We need 200,000 a year of the cover that closes the works of a three-pole 100 A breaker, leads the gas of 25 kA arcs out at the supply end and keeps fingers from live parts. From the centre of the panel face (x across, y toward supply, z outward), it meets the base at z 42, with poles at x 0 and ±25, arc chute roofs at z 41.9, and a hinged front cover at z 60 on 2.4 mm pivots at y -57.5, z 57. The handle, 8.6 mm wide, swings 15.5° each way about y -5, z 30 on a skirt 11.6 mm wide and 36 mm in radius; two accessories of 12 x 32 x 11 mm must reach the trip bar at x ±25, y -22 and the crossbar at x ±29.5, y 3; calibration screws at z 47 are set from the load end with the breaker closed.

Gas, fingers and tools all need their own way through this cover. It is compression moulded in glass-filled polyester (BMC), which does not soften beside an arc. Most features draw straight; side cores form only the 2.7 mm hinge holes and three 7 mm calibration ports.

**Gas.** A 2 mm bulkhead comes down to 0.1 mm above each chute roof and keeps the gas from flowing back over it to the works. It leaves through two slots a pole at the supply end, about 230 mm² together. Tongues 5 mm deep enter the base between the arc chambers, so no straight gap joins two of these chambers.

**Handle.** A vault about the handle's pivot follows the skirt with 0.3 mm of play. Its slot is 26.6 mm long, short enough for the skirt to cover it at both ends of the swing.

**Accessories.** Each pocket measures 14 x 37 mm and is 13 mm deep, with a 2 mm floor. Only two windows of about 4 x 5 mm pierce that floor, too small for a finger.

The model, in build123d:

```python
"""Middle cover."""

from build123d import *

WIDTH, LENGTH, DEPTH, PITCH = 75, 130, 60, 25
POLES, SIDES = (-PITCH, 0, PITCH), (-1, 1)
SEAM, DRAFT = 42, 0.6
END_W, END_STEP, END_TAPER = 71.6, 3, 1.5
CHAMBERS = ((-35.2, -14.2), (-12, 12), (14.2, 35.2))
CHAMBER_Y = 46.5
ROOF = 57
LIP = 3.5
PLAY = 0.25
ARC_WALL_Y, ARC_Y, ARC_W, BULKHEAD_Y = 13.5, (15.5, 41.6), 18.6, (26.5, 28.5)  # arc chambers
ARC_LAP, TONGUE_T, TONGUE_END, THROAT_X, VENT_Z = 5, 2, 43, 6.7, 50
ACCESSORY_X, ACCESSORY_Y, ACCESSORY_Z = (19, 33), (-26, 11), 47
PORT_D, TRIP_SEAT_X = 7, 17
BAY_X, BAY_Y, POLE_WALL = 15.9, -29.5, 2  # the middle chamber widens into a bay for the frame
POCKET_Y = 48.7
POCKET_W = 17
POCKET_ROOF = 51
SHELF = 24
TERMINAL_Y = 57
KEYWAY_W = 9.4
MOUNT_Y, MOUNT_SEAT = 55.5, 53  # M4 cheese-head panel screws (ISO 1207) at 25 x 111
CASE_SCREWS = [(i * PITCH / 2, j * CHAMBER_Y) for i in SIDES for j in SIDES]
COVER_SCREWS = [(i * PITCH / 2, 35.5) for i in SIDES]
CASE_SEAT = 54.5
PILOT = 2.5
BARRIER_W, BARRIER_Y = 3, 61.3  # slots for phase barriers 3 thick
GROOVE_Y, LEAD_W, LEAD_Z = -6.5, 2.2, 50  # the groove in each side runs right through, to draw from the mould
HINGE_X, HINGE_Y, HINGE_Z, HINGE_R, PIVOT_D = 35.3, -57.5, 57, 3, 2.4
CAP_X = 7.7
CAP_W = 4.2
STEM_X = 7.1
STEM_Y = -22.8
STEM_D = 2
BUTTON_PAD = 64.6
LEG_W = 1.3
HANDLE_W = 8.6
SKIRT_W = 11.6
SKIRT_R = 36
SHIELD_W = 15.6
DOME_W = 18.8
DOME_R = SKIRT_R + 2.2
HANDLE_SLOT = 26.6
BAR = Vector(-9.5, 13)
DRIVE = BAR + (13.2, 0)
YOKE = Vector(-5, 30)
TRIP = Vector(-33, 38)
ROCKER = Vector(-37.2, 26)
ARMATURE_REST = 4
YOKE_R = 31
SHAFT_D = 10
TRIP_D = 4
STRAP_T = 2.5
LEG_Y = 41.5
BAFFLE_Y = 40.3
ADJUST_Z = 47
ARMATURE_T = 1.5
ARMATURE_TOP = 47


def turned(point, angle, about=Vector()):
    return about + (Vector(point) - about).rotate(Axis.Z, angle)


def armature_back(z, pull=0):
    return ROCKER + turned((-ARMATURE_T / 2, z - ROCKER.Y), ARMATURE_REST + pull)


ADD, CUT, COMMON = Mode.ADD, Mode.SUBTRACT, Mode.INTERSECT


def outline(*corners):
    """A polygon; a third number rounds that corner."""
    with BuildSketch(mode=Mode.PRIVATE) as sketch:
        points = [tuple(c)[:2] for c in corners]
        area = sum(a[0] * b[1] - a[1] * b[0] for a, b in zip(points, points[1:] + points[:1]))
        Polygon(points if area > 0 else points[::-1], align=None)
        for x, y, *radius in corners:
            if any(radius):
                fillet(sketch.vertices().sort_by_distance((x, y, 0))[0], radius[0])
    return sketch.sketch


def prism(shape, start, end, mode=ADD, plane=Plane.XY, taper=DRAFT):
    """Extrudes a flat shape from one level to another; it narrows by the draft on the way."""
    with BuildPart(mode=Mode.PRIVATE) as feature:
        extrude(shape, end - start)
        if taper:
            draft(feature.faces().filter_by(Plane.XY, reverse=True), Plane.XY, taper if end > start else -taper)
    add(plane.offset(start) * feature.part, mode=mode)


def across(shape, start, end, mode=ADD):
    """A side view (y, z), extruded straight across the poles."""
    prism(shape, start, end, mode, Plane.YZ, 0)


def rect(xs, ys, r=0):
    return outline((xs[0], ys[0], r), (xs[1], ys[0], r), (xs[1], ys[1], r), (xs[0], ys[1], r))


def disc(d, centre=(0, 0)):
    with BuildSketch(mode=Mode.PRIVATE) as sketch:
        with Locations(centre):
            Circle(d / 2)
    return sketch.sketch


def hole(d, start, end, centre=(0, 0), plane=Plane.XY):
    prism(disc(d, centre), start, end, CUT, plane, 0)


def about(centre, width):
    return centre - width / 2, centre + width / 2


def body(start, end):
    """The outside of the case, with its narrower ends."""
    prism(rect(about(0, WIDTH), about(0, LENGTH - 2 * END_STEP), 0.8), start, end)
    prism(rect(about(0, END_W), about(0, LENGTH), 0.8), start, end)


LAP_X = PITCH + ARC_W / 2 + 1.5
LEG_SLOT = rect((STEM_X + 0.4, CAP_X + CAP_W / 2 + PLAY), (STEM_Y - LEG_W - PLAY, STEM_Y + PLAY))
AT_POLES = [(x, 0) for x in POLES]
AT_TERMINALS = [Pos(x, 0) * Rot(0, 0, turn) for x in POLES for turn in (0, 180)]
AT_WALL_ENDS = [Pos(side * PITCH / 2, 0) * Rot(0, 0, turn) for side in SIDES for turn in (0, 180)]


def dome(radius, width, mode, ys=about(YOKE.X, 90)):
    """A vault about the handle's pivot."""
    with BuildPart(mode=Mode.PRIVATE) as vault:
        prism(rect(about(0, width), ys), ROOF - 1 if mode == CUT else ROOF, 72)
        across(disc(2 * radius, YOKE), -20, 20, COMMON)
    add(vault.part, mode=mode)


def hinge_arm(play):
    """Side view of a hinge arm, or with play, of the room for it."""
    under = HINGE_Z - HINGE_R - play
    tip = (-67, under), (-67, DEPTH)
    if not play:
        tip = (HINGE_Y - HINGE_R, under, HINGE_R - 0.1), (HINGE_Y - HINGE_R, DEPTH, HINGE_R - 0.1)
    return outline((-32 + play, DEPTH), (-39 + play, under), *tip)


with BuildPart() as cover:
    body(SEAM, DEPTH)
    with BuildSketch(Plane.YZ):  # the ends fall away toward the front
        with BuildLine():
            end = RadiusArc((LENGTH / 2, SEAM), (LENGTH / 2 - END_TAPER, DEPTH - 1), -250)
            Polyline(end @ 1, (LENGTH / 2 - END_TAPER - 1, DEPTH), (0, DEPTH), (0, SEAM), end @ 0)
        make_face()
        mirror(about=Plane.YZ)
    extrude(amount=WIDTH, both=True, mode=COMMON)
    for x, xs in zip(POLES, CHAMBERS):  # a bulkhead stands on each chute's roof, and keeps its gas from the works
        prism(rect(xs, (-CHAMBER_Y, ARC_WALL_Y), 0.8), SEAM, ROOF, CUT)
        prism(rect(about(x, ARC_W - 3), (ARC_Y[0] + 0.7, BULKHEAD_Y[0]), 0.8), SEAM, ROOF, CUT)
        prism(rect(about(x, ARC_W), (BULKHEAD_Y[1], ARC_Y[1])), SEAM, ROOF, CUT)
    with Locations(CASE_SCREWS):
        prism(disc(9.6), ROOF, SEAM)
    with Locations(COVER_SCREWS):
        hole(PILOT, DEPTH, 51.2)
    for side in SIDES:  # walls of the bay, and lips that overlap the walls of the base
        for outer, ys in (BAY_X + POLE_WALL + 0.2, (BAY_Y - 3, ARC_WALL_Y + 1)), (TRIP_SEAT_X + 0.2, (TRIP.X - 3, BAY_Y)):
            prism(rect((side * 13, side * outer), ys), ROOF, SEAM)
        for wall, inward, rear in (BAY_X + POLE_WALL, 1, BAY_Y), (CHAMBERS[2][1], -1, -LEG_Y):
            for near, far, start, end in (-0.5, 1.95, ROOF, SEAM), (PLAY, 1.75, SEAM, SEAM - LIP):
                xs = side * (wall + inward * near), side * (wall + inward * far)
                prism(rect(xs, (rear, ARC_WALL_Y - 0.8)), start, end)
        for xs, end in ((about(side * PITCH / 2, TONGUE_T), TONGUE_END),
                        ((side * (PITCH + ARC_W / 2), side * LAP_X), ARC_Y[1] - PLAY)):
            prism(rect(xs, (ARC_Y[0] + PLAY, end)), SEAM, SEAM - ARC_LAP)
    for side in SIDES:  # accessory pockets, with windows to the trip bar and the crossbar
        prism(rect((side * (BAY_X + 1), side * 36), (ACCESSORY_Y[0] - 2, ARC_WALL_Y + 1)), ROOF, ACCESSORY_Z - 2)
        prism(rect([side * x for x in ACCESSORY_X], ACCESSORY_Y, 1), DEPTH, ACCESSORY_Z, CUT)
        for x, y in (PITCH, STEM_Y + 0.5), (PITCH + 4.5, DRIVE.X - 1):
            prism(rect(about(side * x, 4), about(y, 5), 1), SEAM, DEPTH, CUT)
        prism(rect((side * (HINGE_X - 2.3), side * 36), (-CHAMBER_Y - 1, -30)), ROOF, HINGE_Z - HINGE_R - 2.3)
    prism(rect(about(0, 2 * BAY_X), (BAY_Y, ARC_WALL_Y + 0.7)), SEAM, ROOF, CUT)
    # Vault over the yoke and the handle's skirt
    dome(DOME_R, DOME_W, ADD)
    dome(YOKE_R + 4.5, 2 * BAY_X, ADD)
    pad = rect((3.4, DOME_W / 2 - 0.2), (STEM_Y - 2, STEM_Y + 2.5), 0.5)
    prism(pad - LEG_SLOT - Pos(0, -1) * LEG_SLOT, DEPTH, BUTTON_PAD)
    dome(YOKE_R + 2.8, 2 * BAY_X - 4, CUT, (BAY_Y, ARC_WALL_Y + 0.5))
    dome(SKIRT_R + 0.3, SHIELD_W + 0.7, CUT, (STEM_Y, ARC_WALL_Y))
    for radius, width in (SKIRT_R + 0.3, SKIRT_W + 1.2), (SKIRT_R + 0.8, HANDLE_W + 0.8):
        dome(radius, width, CUT)
    prism(rect(about(0, SKIRT_W + 1.5), (0, ARC_Y[0] + 2)), SEAM, ROOF, CUT)
    prism(rect(about(0, HANDLE_W + 1.6), about(YOKE.X, HANDLE_SLOT), 0.5), 70, DEPTH, CUT, taper=0)
    hole(STEM_D + 0.25, 70, ROOF, (STEM_X, STEM_Y))
    prism(LEG_SLOT, BUTTON_PAD, ROOF - 1, CUT)
    with Locations(AT_TERMINALS):
        prism(rect(about(0, POCKET_W), (POCKET_Y, 67)), SEAM, POCKET_ROOF, CUT)
        for width, floor in (KEYWAY_W, SEAM), (KEYWAY_W + 2.8, DEPTH - 0.6):
            prism(rect(about(0, width), (TERMINAL_Y - width / 2, 80), width / 2 - 0.1), DEPTH, floor, CUT)
    with Locations(AT_POLES):
        # End walls reach down to the straps; at the line end their cheeks screen the case joint from the exhaust
        for ys in (-POCKET_Y, -CHAMBER_Y), (ARC_Y[1], POCKET_Y):
            prism(rect(about(0, POCKET_W - 2 * PLAY), ys), SEAM, SHELF + STRAP_T + 0.1)
        prism(rect(about(0, 2 * THROAT_X), (BAFFLE_Y, CHAMBER_Y)), SHELF, ROOF, CUT)
        for side in SIDES:  # vents
            prism(rect((side * 1.5, side * THROAT_X), about(CHAMBER_Y, 8)), SHELF, VENT_Z, CUT)
        hole(PORT_D, CHAMBER_Y - 1, POCKET_Y + 1, (0, ADJUST_Z), Plane.XZ)  # to calibrate the closed breaker
    # Ledges hold the armature down over its whole swing; ramps lead it in to their steps, where it rests
    rest, under = armature_back(ARMATURE_TOP).X, ARMATURE_TOP + 0.3
    ledge = outline((-POCKET_Y, SEAM), (rest - 3.5, SEAM), (rest, under - 1.5), (rest, under), (0, under), (0, ROOF),
                    (-POCKET_Y, ROOF))
    with BuildPart():
        for x, (left, right) in zip(POLES, CHAMBERS):
            for xs in (left - 0.5, x - 6.2), (x + 6.2, right + 0.5):
                prism(rect(xs, (-CHAMBER_Y - 0.5, ROCKER.X + 4)), ROOF, SEAM)
        across(ledge, -WIDTH, WIDTH, COMMON)
    for side in SIDES:
        # Tongues close the bearings of crossbar and trip bar
        for pivot, d, flare, xs in ((BAR, SHAFT_D, 0.3, (BAY_X, BAY_X + POLE_WALL + 0.4)),
                                    (TRIP, TRIP_D, -0.2, (CHAMBERS[1][1], TRIP_SEAT_X))):
            prism(rect([side * x for x in xs], about(pivot.X, d + flare)), SEAM, pivot.Y + d / 2 + 0.1)
        # Room and pivot for the front cover's hinge arm
        with BuildPart(mode=CUT):
            prism(rect((side * (HINGE_X - 0.35), side * 40), (-68, 0)), DEPTH, SEAM)
            across(hinge_arm(0.3), -41, 41, COMMON)
        across(disc(PIVOT_D + 0.3, (HINGE_Y, HINGE_Z)), side * (HINGE_X - 2), side * 40, CUT)
        prism(rect((side * (WIDTH / 2 - 0.5), side * 40), about(GROOVE_Y, 1.1)), DEPTH, SEAM, CUT)
        prism(rect((side * PITCH, side * 40), about(GROOVE_Y, LEAD_W)), DEPTH, LEAD_Z, CUT)  # lets an accessory's leads out
    with Locations(CASE_SCREWS):
        prism(disc(7), DEPTH, CASE_SEAT, CUT)
        prism(disc(3.4), SEAM, DEPTH, CUT)
    with Locations(AT_WALL_ENDS):
        prism(disc(8.2, (0, MOUNT_Y)), DEPTH, MOUNT_SEAT, CUT, taper=3)
        prism(disc(5, (0, MOUNT_Y)), SEAM, DEPTH, CUT)
        prism(rect(about(0, BARRIER_W + 0.8), (BARRIER_Y, 68), 1.2), DEPTH, SEAM, CUT)

result = cover.part
```
